Inside a flying toy's hub this frame ties everything together, 200,000 a year. From the shaft's axis and the plane where the lower bush's flange bears: two flanged bushes, 3 mm across and 2.3 deep with 3.5 mm flanges, have flange seats at 0 and 13; a 7 x 20 mm motor stands on 0.6 at x 6.75, with a 3.4 mm pinion below; a cell, 5 x 25 x 17 high, stands at x -7.5, y 0.5; a 36 mm board, its edge notched 2.6 mm wide at the dome's four screws, lies at 21.4, its charge socket at y 15.3 pushed with 35 N. A dome has 2.6 mm sockets, 2.8 deep from 22 up, at radius 17 and 22.5, 146.25, 191.25 and 326.25 degrees, for 1.2 mm screws; a foam hub with a 35.6 mm mouth, and in it 3 mm wide keyways out to radius 18.5 at the same four angles, sits at 3; a gear cover (inner radii 6.3 round the shaft, 2.9 round the motor) has screws at y ±8.8. In hard landings the lower bush may be pushed up with about 200 N, and cooling air passes down along the motor.

Bearing tube and motor socket in one nylon moulding fix the gear centres at 6.75 mm without any setting. Three flats in the tube grip each bush, and four ribs on a 6.9 mm circle grip the motor, so the fits don't depend on a full round bore.

The floor is only 0.6 mm thick. Ribs 0.85 mm thick and 8 high at the tube, falling toward the rim, carry the landing load outward; I estimate that they begin to yield at about 200 N, so a drop test must decide. The seat of the lower bush's flange decides the flange's size: a 3.5 mm flange bears only from 3.24 to 3.5 mm across, on 1.4 mm², where 200 N press with 145 MPa, and nylon yields at about 80 MPa dry and 45 moist, so it sinks in at 60 to 110 N. I therefore ask the designer of shaft and bearings for bushes with 4.2 mm flanges, which bear on 5.6 mm² and lower the pressure to 36 MPa. The shaft's 3 mm collar and the thrust washer are to grow to 4.2 mm with them, to press straight through the flange: the root of the flange, 0.4 mm thick, has only 3.8 mm², where 200 N shear with 53 MPa, and sintered bronze yields in shear at about 45. The seat takes 200 N only with all three. The frame suits them: its floor is flat round the lower bush, and the tube's top, 4.4 mm across, carries the upper one's flange. A 10 mm deep tray holds the cell past its middle and stiffens the floor. The flange is 39.6 mm across and supports the foam.

Four posts reach into the dome's sockets; fins beside them carry the board. They are cored from below to avoid sink. A pillar under the charge socket, with webs to tray and tube, takes the plug's push. Windows on the motor's side let the air out, and a 0.7 mm lip locates the gear cover.

CAD program (CadQuery, mm):

```python
"""Carrier. The shaft's axis is z; z = 0 lies 18 mm below the plane where the lower bush's flange bears (PLATE_Z)."""

import math
import cadquery as cq

HUB_BOTTOM = 21
FOAM_SQUEEZE = 0.4
SLOT_STEP = 22.5
SCREW_R, SCREW_ANGLES = 17, [SLOT_STEP * k for k in (1, 6.5, 8.5, 14.5)]
SCREW_SEAT_Z = 43.8
SCREW_FLOOR = 1
MODULE = 0.3
PINION_TEETH = 9
GEAR_TEETH = 36
MOTOR_X = MODULE * (PINION_TEETH + GEAR_TEETH) / 2
MOTOR_D = 7
MOTOR_L = 20
BUSH_D = 3
BUSH_L = 2.5
PRESS = 0.1
PLAY = 0.1
LEAD_IN = 0.3
WALL, DRAFT, CORNER = 0.6, 0.6, 0.2
PLATE_D, PLATE_Z, RIM_D, RIM_TOP = 37.4, 18, 39.6, HUB_BOTTOM + FOAM_SQUEEZE
FLOOR_Z = PLATE_Z + WALL
RIB_T, RIB_H, SPOKE_W, WINDOW_R, WINDOW_CORNER = 0.85, 8, 2.2, 17.2, 0.8  # the ribs fall from this height at the bearing tube to the rim's
TUBE_D, TUBE_BORE, TUBE_TOP, BUSH_RELIEF = 4.7, 2.6, 31, 0.2
SOCKET_D, SOCKET_BORE, SOCKET_H, SOCKET_RIB_D, PINION_HOLE_D = 9.1, 7.6, 7, 1.4, 4
POST_D, POST_CORE_D, POST_CORE_L, POST_TOP = 2.9, 1.4, 15, SCREW_SEAT_Z - SCREW_FLOOR
FIN_L = 2.6
PILLAR_D, PILLARS = 2.1, [(0, -16.1), (0, 14.7)]  # under the board, below switch and charge socket
PILOT_D = 0.95
CLEAR_D = 1.4
DOME_SCREW_L = 6
PILOT_DEPTH = DOME_SCREW_L - SCREW_FLOOR + 0.6
TRAY_H, TRAY_PLAY, TRAY_CORNER = 10, 0.3, 0.5
WELL_R = 6.3
LOBE_R = 2.9
LIP_H = 0.7
EAR_Y = 8.8
EAR_D = 3.4
COVER_BOSS_D = 2.5
COVER_BOSS_H = 4.5
CELL_T = 5
CELL_L = 25
CELL_X = -7.5
CELL_Y = 0.5
MOTOR_GAP = 0.8
BOARD_Z = FLOOR_Z + MOTOR_L + MOTOR_GAP  # it stops the motor before the pinion leaves the wheel


def polar(radius, angle):
    return cq.Vector(radius * math.cos(math.radians(angle)), radius * math.sin(math.radians(angle)), 0)


SCREWS = [polar(SCREW_R, angle) for angle in SCREW_ANGLES]
EARS = [(0, EAR_Y), (0, -EAR_Y)]


def lean(height, angle=DRAFT):
    return height * math.tan(math.radians(angle))


def turned(points):
    """A body of revolution about z, from its half section."""
    return cq.Workplane("XZ").polyline(points).close().revolve(360, (0, 0, 0), (0, 1, 0))


def pins(places, diameter, height):
    """Round pins with draft, upward from the places chosen on a workplane."""
    pin = cq.Solid.makeCone(diameter / 2, diameter / 2 - lean(height), height)
    return places.eachpoint(lambda loc: pin.moved(loc), True)


def strip(start, end, width):
    """A rectangle from one point to another."""
    way = end - start
    middle = cq.Location((start + end) * 0.5, cq.Vector(0, 0, 1), math.degrees(math.atan2(way.y, way.x)))
    return cq.Sketch().push([middle]).rect(way.Length, width).reset()


def well_outline(inset):
    """The room round main gear and pinion."""
    big, small = WELL_R - inset, LOBE_R - inset
    touch = math.degrees(math.acos((big - small) / MOTOR_X))
    motor = cq.Vector(MOTOR_X, 0, 0)
    return (
        cq.Sketch()
        .arc((0, 0), big, touch, 360 - 2 * touch)
        .segment(polar(big, -touch), motor + polar(small, -touch))
        .arc((MOTOR_X, 0), small, -touch, 2 * touch)
        .segment(motor + polar(small, touch), polar(big, touch))
        .assemble()
    )


def pilot_hole(depth, diameter=PILOT_D):
    """For a tapping screw, downward from its mouth, with a lead-in and the core pin's draft."""
    return turned([(0, 0), (0, -depth), (diameter / 2 - lean(depth) / 2, -depth), (diameter / 2 + lean(depth) / 2, -LEAD_IN), (CLEAR_D / 2, 0)])


def tray_outline(grow):
    """The room for the cell, so much larger all round."""
    return (
        cq.Sketch()
        .push([(CELL_X, CELL_Y)])
        .rect(CELL_T + 2 * (TRAY_PLAY + grow), CELL_L + 2 * (TRAY_PLAY + grow))
        .reset()
        .vertices()
        .fillet(TRAY_CORNER + grow)
        .reset()
    )


def rib_outlines(width):
    """From the bearing tube to the rim and to the cell's tray, and from tray and motor socket on to rim and posts."""
    side = CELL_X + CELL_T / 2 + TRAY_PLAY + RIB_T / 2 - TRAY_CORNER - RIB_T
    sketch = (
        cq.Sketch()
        .rect(width, PLATE_D - WALL)
        .push([(CELL_X / 2, 0)])
        .rect(-CELL_X, width)
        .push([(side, 0)])
        .rect(width, 2 * math.sqrt((PLATE_D / 2 - WALL / 2) ** 2 - side**2) - CORNER)
        .reset()
    )
    for screw in SCREWS:
        start = cq.Vector(MOTOR_X, 0, 0) if screw.x > 0 else cq.Vector(CELL_X, screw.y * 0.7, 0)
        sketch.face(strip(start, screw, width))
    return (
        sketch.push([(MOTOR_X, 0)])
        .circle(SOCKET_BORE / 2 + PLAY, mode="s")
        .reset()
        .face(tray_outline(RIB_T / 2), mode="s")
        .clean()
    )


def window_outlines():
    """Round the motor, between gear cover, ribs and posts: the propeller draws all the air from the dome's slots past the motor and out through them."""
    sharp = (
        cq.Sketch()
        .circle(WINDOW_R)
        .face(well_outline(-WALL), mode="s")
        .push([(EAR_D / 2 - PLATE_D / 2, 0)])
        .rect(PLATE_D, PLATE_D, mode="s")
        .reset()
        .face(rib_outlines(SPOKE_W), mode="s")
        .push([(MOTOR_X, 0)])
        .circle(SOCKET_D / 2 + 2 * CORNER, mode="s")
        .push(SCREWS)
        .circle(POST_D / 2 + 2 * CORNER, mode="s")
        .reset()
        .clean()
    )
    windows = cq.Sketch()
    for face in sharp:
        for core in face.outerWire().offset2D(-WINDOW_CORNER, "intersection"):
            for window in core.offset2D(WINDOW_CORNER, "arc"):
                windows.face(window)
    return windows


def make_carrier():
    """The lower hub: it holds shaft, motor and cell, and its posts carry board and dome."""
    plate, seat, rim_foot = PLATE_D / 2, BUSH_D / 2 + BUSH_RELIEF / 2, PLATE_D / 2 - WALL - 0.1
    on_plate = cq.Workplane(origin=(0, 0, PLATE_Z))
    on_floor = cq.Workplane(origin=(0, 0, FLOOR_Z))

    # Floor, with a flange on which the foam hub is glued
    section = cq.Sketch().polygon([(0, PLATE_Z), (plate - 0.05, PLATE_Z), (plate, RIM_TOP - WALL), (RIM_D / 2, RIM_TOP - WALL), (RIM_D / 2, RIM_TOP), (plate - WALL, RIM_TOP), (rim_foot, FLOOR_Z), (0, FLOOR_Z), (0, PLATE_Z)])
    for corner, radius in (((plate, PLATE_Z), 2 * WALL), ((rim_foot, FLOOR_Z), WALL), ((plate, RIM_TOP - WALL), CORNER)):
        section.vertices(cq.selectors.NearestToPointSelector(corner)).fillet(radius).reset()
    body = cq.Workplane("XZ").placeSketch(section).revolve(360, (0, 0, 0), (0, 1, 0))

    # The cell's tray, the cover's bosses, motor socket, bearing tube and posts
    body = body.union(on_floor.placeSketch(tray_outline(RIB_T)).extrude(TRAY_H, taper=DRAFT))
    for places, diameter, height in ((EARS, COVER_BOSS_D, COVER_BOSS_H), ([(MOTOR_X, 0)], SOCKET_D, SOCKET_H), ([(0, 0)], TUBE_D, TUBE_TOP - FLOOR_Z)):
        body = body.union(pins(on_floor.pushPoints(places), diameter, height))
    post_tip = POST_D / 2 - lean(POST_TOP - FLOOR_Z)
    post = turned([(0, FLOOR_Z), (POST_D / 2, FLOOR_Z), (post_tip + lean(0.1), POST_TOP - 0.1), (post_tip - 0.1, POST_TOP), (0, POST_TOP)])
    for screw in SCREWS:
        body = body.union(post.translate(screw))
    tie = on_floor.moveTo(MOTOR_X / 2, 0).rect(MOTOR_X, TUBE_D - 2 * WALL).extrude(SOCKET_H, taper=DRAFT)  # ties the socket to the tube
    body = body.union(tie)
    floor = body.faces("|Z").faces(">Z[1]").val()
    body = body.newObject([edge for wire in floor.innerWires() for edge in wire.Edges()]).fillet(CORNER)

    # Pillars and the posts' fins, on which the board lies
    fins = cq.Sketch()
    for angle in SCREW_ANGLES:
        fins.face(strip(polar(SCREW_R - FIN_L, angle), polar(SCREW_R, angle), RIB_T + CORNER))
    body = body.union(pins(on_floor.pushPoints(PILLARS), PILLAR_D, BOARD_Z - FLOOR_Z))
    body = body.union(on_floor.placeSketch(fins).extrude(BOARD_Z - FLOOR_Z, taper=DRAFT))

    # Two webs, to the tray's corner and to the bearing tube, brace the charge socket's pillar against the push of its plug
    webs = cq.Sketch()
    pillar = cq.Vector(*PILLARS[1], 0)
    for end in (cq.Vector(CELL_X + CELL_T / 2, CELL_Y + CELL_L / 2, 0), cq.Vector(0, 0, 0)):
        webs.face(strip(pillar, end, RIB_T))
    body = body.union(on_floor.placeSketch(webs.clean()).extrude(TRAY_H, taper=DRAFT))

    # Deep ribs lead the lift, and the blow of a hard landing, from the bearing tube to rim and posts; windows lie between them
    slope = turned([(0, FLOOR_Z), (plate, FLOOR_Z), (plate, RIM_TOP - CORNER), (plate - 2 * WALL, RIM_TOP - CORNER), (TUBE_D, FLOOR_Z + RIB_H), (0, FLOOR_Z + RIB_H)])
    body = body.union(on_floor.placeSketch(rib_outlines(RIB_T)).extrude(TRAY_H, taper=DRAFT).intersect(slope))
    body = body.cut(on_plate.placeSketch(window_outlines()).extrude(WALL))

    # The tray's pocket reaches above the cell's middle, and has a lead-in
    for depth, grow, angle in ((TRAY_H, lean(TRAY_H), DRAFT), (2 * LEAD_IN, LEAD_IN, 20)):
        bottom = cq.Workplane(origin=(0, 0, FLOOR_Z + TRAY_H - depth))
        body = body.cut(bottom.placeSketch(tray_outline(grow - lean(depth, angle))).extrude(depth, taper=-angle))

    # Pilot lip for the gear cover
    lip = well_outline(PLAY).face(well_outline(PLAY + WALL), mode="s")
    body = body.union(on_plate.placeSketch(lip).extrude(-LIP_H))

    # The socket's bore, whose four ribs grip the motor's can on straight lands
    socket = cq.Workplane(origin=(MOTOR_X, 0, FLOOR_Z))
    bore = (
        cq.Workplane(obj=cq.Solid.makeCone(SOCKET_BORE / 2 - lean(SOCKET_H), SOCKET_BORE / 2, SOCKET_H, cq.Vector(MOTOR_X, 0, FLOOR_Z)))
        .cut(pins(socket.polarArray(SOCKET_BORE / 2, 45, 360, 4), SOCKET_RIB_D, SOCKET_H))
        .union(socket.circle((MOTOR_D - PRESS) / 2).extrude(SOCKET_H))
        .union(socket.circle(PINION_HOLE_D / 2).extrude(-WALL))
        .union(cq.Workplane(obj=cq.Solid.makeCone(MOTOR_D / 2 - 0.1, SOCKET_BORE / 2 + 0.05, 0.8, cq.Vector(MOTOR_X, 0, FLOOR_Z + SOCKET_H - 0.8))))
    )
    body = body.cut(bore)

    # Bush seats: three flats grip each bush, and the thin wall springs between them; the faces round their mouths carry 4.2 mm flanges
    body = body.cut(turned([(0, PLATE_Z), (TUBE_BORE / 2 + 0.07, PLATE_Z), (TUBE_BORE / 2, (PLATE_Z + TUBE_TOP) / 2), (TUBE_BORE / 2 + 0.07, TUBE_TOP), (0, TUBE_TOP)]))
    for z, inward in ((PLATE_Z, 1), (TUBE_TOP, -1)):
        mouth = cq.Workplane(cq.Plane((0, 0, z), (1, 0, 0), (0, 0, inward)))
        flats = mouth.polygon(3, (BUSH_D - PRESS) / math.cos(math.pi / 3)).extrude(BUSH_L)
        body = body.cut(mouth.circle(seat).extrude(BUSH_L).intersect(flats))
        body = body.cut(cq.Workplane(obj=cq.Solid.makeCone(seat + 0.02, seat - 2 * PRESS, LEAD_IN, cq.Vector(0, 0, z), cq.Vector(0, 0, inward))))

    # Pilot holes; the posts are cored from below
    body = body.cut(pins(on_plate.pushPoints(SCREWS), POST_CORE_D, POST_CORE_L))
    for screw in SCREWS:
        body = body.cut(pilot_hole(PILOT_DEPTH).translate((screw.x, screw.y, POST_TOP)))
    for ear in EARS:
        body = body.cut(pilot_hole(COVER_BOSS_H).rotate((0, 0, 0), (1, 0, 0), 180).translate((*ear, PLATE_Z)))
    return body


result = make_carrier()
```
